A glowing eye for a plush toy's face. Depths run straight back from the eye's centre.

- It sits on cloth over a plastic head shell. The cloth has a 6.8 mm hole, which must not show.
- The shell has a hole straight back, with a flat seat inside at 8 mm depth. The hole is 6.5 mm across at the seat and widens by 1° a side toward the face, to 6.8 mm at the eye's centre.
- The face slopes away about 22° to the side and slightly up, mirrored on the other eye.
- A 3 mm LED, 3.8 mm over its flange, stands on a board 10.5 mm behind the centre and points forward. The eye should glow amber.
- A child may pull it with 90 N; it must not come off.
- Two per toy, so 400,000 a year.

Light has to pass through the piece, so it is clear amber polystyrene, moulded in one with its stem. The lens is 11 mm across and covers the cloth's hole by about 2 mm all round. A raised pupil stands in its middle, 5.2 mm across where it leaves the lens's surface.

The lens sits turned 22° on the stem, so it lies on the sloping face while the stem goes straight back. Turning the piece in its round hole makes it a left or a right eye, so one shape serves both.

The stem is 6.4 mm across at the seat and widens with the hole toward the lens, always 0.1 mm under it, with a 4 mm bore that takes the LED. Its end is melted over to an 8 mm head, 0.8 mm thick, against the seat. A 90 N pull puts about 5 MPa in the stem and 90 / (π × 6.4 × 0.8) = 5.6 MPa of shear in the head, well within what polystyrene bears.

The part in build123d (millimetres):

```python
"""Eye."""

import math
from build123d import *

DRAFT = 1
EYE_D = 11
EYE_H = 3.2
PUPIL_D = 5.6
EYE_TURN = 22
EYE_STEM_D, EYE_STEM_L, EYE_BORE = 6.4, 8.8, 4  # takes a 3 mm LED
STAKE = 0.8  # the stems' ends are melted over inside the head, this wide and high


def peg(at, way, d, length, draft=DRAFT):
    """A round boss or core pin that is d across at 'at', and widens by the draft along 'way'."""
    plane = Plane(at, z_dir=way)
    return Solid.make_cone(d / 2, d / 2 + length * math.tan(math.radians(draft)), length, plane) if draft else Solid.make_cylinder(d / 2, length, plane)


def stud(at, way, d, grip, head, staked, hole=0):
    """A stud through a piece that is 'grip' thick: with its head (across, high) as staked, or before that with the same stuff standing proud."""
    if not staked:
        return peg(at, way, d, grip + head[1] * (head[0] ** 2 - hole ** 2) / (d ** 2 - hole ** 2), 0)
    return peg(at, way, d, grip + head[1], 0).fuse(peg(Vector(at) + Vector(way) * grip, way, *head, 0))


def stem(d, length, core, staked):
    """Still solid: its bore, 'core' across, is cut later. As staked it ends at z = -length."""
    with BuildPart() as form:
        add(peg((0, 0, STAKE - length), (0, 0, 1), d, length + 1))
        add(stud((0, 0, STAKE - length), (0, 0, -1), d, 0, (d + 2 * STAKE, STAKE), staked, core))
    return form.part


staked = True

with BuildPart() as lens:
    for radius, top, foot, rim in ((EYE_D / 2, EYE_H - 1, 0.9, 0.5), (PUPIL_D / 2, EYE_H, EYE_H - 1.5, 0.1)):  # iris, pupil
        with BuildSketch(Plane.XZ):
            with BuildLine():
                Polyline((0, top), (0, 0), (radius, 0), (radius - rim, foot))
                TangentArc((0, top), (radius - rim, foot), tangent=(1, 0))
            make_face()
        revolve(axis=Axis.Z)
with BuildPart() as eye:
    add(stem(EYE_STEM_D, EYE_STEM_L, EYE_BORE, staked))
    split(bisect_by=Plane.XY.rotated((0, EYE_TURN, 0)), keep=Keep.BOTTOM)
    add(Rot(0, EYE_TURN, 0) * lens.part)
    add(peg((0, 0, 0.2), (0, 0, -1), EYE_BORE, 2 * EYE_STEM_L), mode=Mode.SUBTRACT)

result = eye.part
```
